Each spray nozzle of a drone hangs below a motor on a tubular stem. The stem also has to damp the arm, which rings near the rotor's speed. Heights are from the stem's lower end.

- Below: a nozzle with a G3/8 socket, 11 mm of thread, reaching 73 mm down. Its push-in port takes an 8 mm hose on the stem's axis.
- The hose arrives from one side, sloping down at 26 degrees on a line that meets the axis at height 105, and turns down to the port in a bend of 20 mm radius. It must not be cut or kinked.
- Above: a socket bored 18 mm, from height 116 to its floor at 152. A 3 mm cross pin sits at height 134.
- Two O-rings, 15 x 1.5 mm, are the only sideways contact in normal flight. Each has a sideways stiffness of about 620 N/mm.
- Stem and nozzle have about 1.6 g m² about the pin and should rock at 60 to 65 Hz.
- Knocks: 30 N sideways at the nozzle.
- 80 a year.

The rocking frequency fixes the rings' spacing. At 28 mm apart, 14 mm either side of the pin, they give 2 x 620 x 14² = 243 N m/rad, and with 1.6 g m² that is 62 Hz.

I start from 6061-T6 tube of 17.2 mm with a 2.6 mm wall. It leaves 0.4 mm all round in the socket to rock in, its 12 mm bore passes the hose, and it turns down to a G3/8 thread. Grooves of 15.5 mm diameter squeeze the 1.5 mm cord to 1.25 mm. The pin hole is 3.5 mm, so the pin holds the stem up without gripping it. The stem is 151 mm long and ends 1 mm short of the socket's floor.

The hose enters by a slot, 21 mm high and 9 mm wide. That is the weak section: 30 N at about 184 mm gives 5.5 N m and some 30 MPa, which is low for this alloy.

Left sharp, the slot could cut the hose: its edges would be under 60 degrees along the outside of its straight sides, and the hose passes them with 0.5 mm to spare on a stem that rocks. So all its edges, inside and out, are rounded to 0.5 mm.

CAD program (CadQuery, mm):

```python
"""Stem. Stands on its threaded end; the hose enters by the slot on +X."""

import cadquery as cq

ARM_Z = 487
SOCKET_L = 49
STEM_GRIP = 36
STEM_END_ROOM = 1
PIN_Z = ARM_Z - SOCKET_L + STEM_GRIP / 2
PIN_HOLE = 3.5
ORING_ROOT = 15.5
ORING_GROOVE = 2
ORING_SPAN = 28
ORING_Z = [PIN_Z + s * ORING_SPAN / 2 for s in (-1, 1)]
STEM_D, STEM_WALL, NOZZLE_Z = 17.2, 2.6, 322  # pipe DN 10
PIPE_D = 16.66
PIPE_L = 16
STEM_CHAMFER = 0.9
STEM_L = ARM_Z - SOCKET_L + STEM_GRIP - STEM_END_ROOM - NOZZLE_Z
INLET_Z = 427
INLET_SLOT = (21, 9)
SLOT_EDGE = 0.5  # rounding of the slot's edges, which keeps them from cutting the hose


def revolved(*points):
    """A section of (radius, z) points, revolved about Z. It lies toward -X, so that the seam misses the slot."""
    plane = cq.Plane(origin=(0, 0, 0), xDir=(-1, 0, 0), normal=(0, 1, 0))
    return cq.Workplane(plane).polyline(points).close().revolve(360, (0, 0), (0, 1))


def ring(bore, outside, z0, z1):
    return revolved((bore / 2, z0), (outside / 2, z0), (outside / 2, z1), (bore / 2, z1))


bore, r = STEM_D / 2 - STEM_WALL, STEM_D / 2
stem = revolved(
    (bore, 0),
    (PIPE_D / 2 - STEM_CHAMFER, 0),
    (PIPE_D / 2, STEM_CHAMFER),
    (PIPE_D / 2, PIPE_L),
    (r, PIPE_L),
    (r, STEM_L),
    (bore, STEM_L),
)
for z in ORING_Z:
    stem = stem.cut(ring(ORING_ROOT, STEM_D, z - NOZZLE_Z - ORING_GROOVE / 2, z - NOZZLE_Z + ORING_GROOVE / 2))

slot = cq.Workplane("YZ").center(0, INLET_Z - NOZZLE_Z).slot2D(*INLET_SLOT, angle=90).extrude(2 * r)
stem = stem.cut(slot)
rims = cq.selectors.BoxSelector(
    (-STEM_D, -STEM_D, INLET_Z - NOZZLE_Z - INLET_SLOT[0] / 2 - SLOT_EDGE),
    (STEM_D, STEM_D, INLET_Z - NOZZLE_Z + INLET_SLOT[0] / 2 + SLOT_EDGE),
)
stem = stem.edges(rims).edges("not |X").fillet(SLOT_EDGE)  # inside and out

pin_hole = cq.Workplane("XZ").center(0, PIN_Z - NOZZLE_Z).circle(PIN_HOLE / 2).extrude(STEM_D, both=True)
result = stem.cut(pin_hole)
```
